A lift table's power pack is built and wired on the bench, then lowered into the base as one unit. This part carries it.

- Datum: a point on the table's centre line, midway between the first two frame threads. x runs toward the table's end.
- The base offers two flat bars, from x = -48 to 56 and from 221 to 326, level with each other. They have M8 threads at x = 0 and 280, y = ±146.
- The valve block, which carries motor, pump and tank, stands at x = 0. It takes two M10 screws from below, at y = -51 and 31. The bar under it has 22 mm holes there, 6 mm deep.
- An upright bracket for the control box stands along y = 98, from x = 39 to 285.
- The whole pack weighs about 26 kg.
- Room: from y = -170 to 182, between the bolts of the scissors' hinges.
- The pack must lift out for service.
- 500 a year, for dry rooms.

Everything the plate joins lies on one level, so a flat sheet does the job. It is laser-cut from 5 mm S235, 305 x 330 mm, with all six holes cut in the same run and no bending.

The size follows from the four frame bolts. They stand 280 x 292 mm apart, and the plate reaches 12 to 19 mm past them. That leaves 5 mm to the nearer hinge bolt, so the pack can still be lowered in, and lifted out once the hoses, the wires to the table and the four bolts are undone.

The valve block's screws come up through two 11 mm holes. Their heads hang below the plate, in the 22 mm holes of the bar, so the plate still lies flat.

Between the two bars it spans 165 mm unsupported. The control box's bracket is welded on across this gap and stiffens it like an upright rib. Plate and bracket are then powder coated together.

CAD program (FreeCAD, mm):

```python
"""Pack plate. The origin is the middle of its underside, 139.5 mm from the datum toward the table's end.

PACK_AT, PLATE_X and PLATE_BOLTS_X count from the table's middle, where the datum lies at x = 293.
"""

import FreeCAD as App
import Part
from FreeCAD import Vector

SIDES = (-1, 1)
CLEAR = {3: 3.4, 4: 4.5, 5: 5.5, 6: 6.6, 8: 9, 10: 11, 12: 12.2}  # screw holes; M12 is a close fit
PACK_AT = (315, -10, 95)
PLATE_X, PLATE_W, PLATE_T = (280, 585), 330, 5
PLATE_BOLTS_X, PLATE_BOLTS_Y = (293, 573), 146
BLOCK_T = 44
BLOCK_FEET = 82
BLOCK_FEET_AT = [(PACK_AT[0] - BLOCK_T / 2, PACK_AT[1] + s * BLOCK_FEET / 2) for s in SIDES]


def plate(length, width, thickness, radius=0, holes=()):
    """A flat piece that lies on z = 0, with holes (x, y, diameter)."""
    part = Part.makeBox(length, width, thickness, Vector(-length / 2, -width / 2, 0))
    if radius:
        corners = [e for e in part.Edges if abs(e.CenterOfMass.z - thickness / 2) < 1e-6]
        part = part.makeFillet(radius, corners)
    for x, y, d in holes:
        part = part.cut(Part.makeCylinder(d / 2, thickness + 2, Vector(x, y, -1)))
    return part


middle = sum(PLATE_X) / 2
bolts = [(x - middle, s * PLATE_BOLTS_Y, CLEAR[8]) for x in PLATE_BOLTS_X for s in SIDES]

result = plate(PLATE_X[1] - PLATE_X[0], PLATE_W, PLATE_T, 3, bolts + [(x - middle, y, CLEAR[10]) for x, y in BLOCK_FEET_AT])
Part.show(result)
```
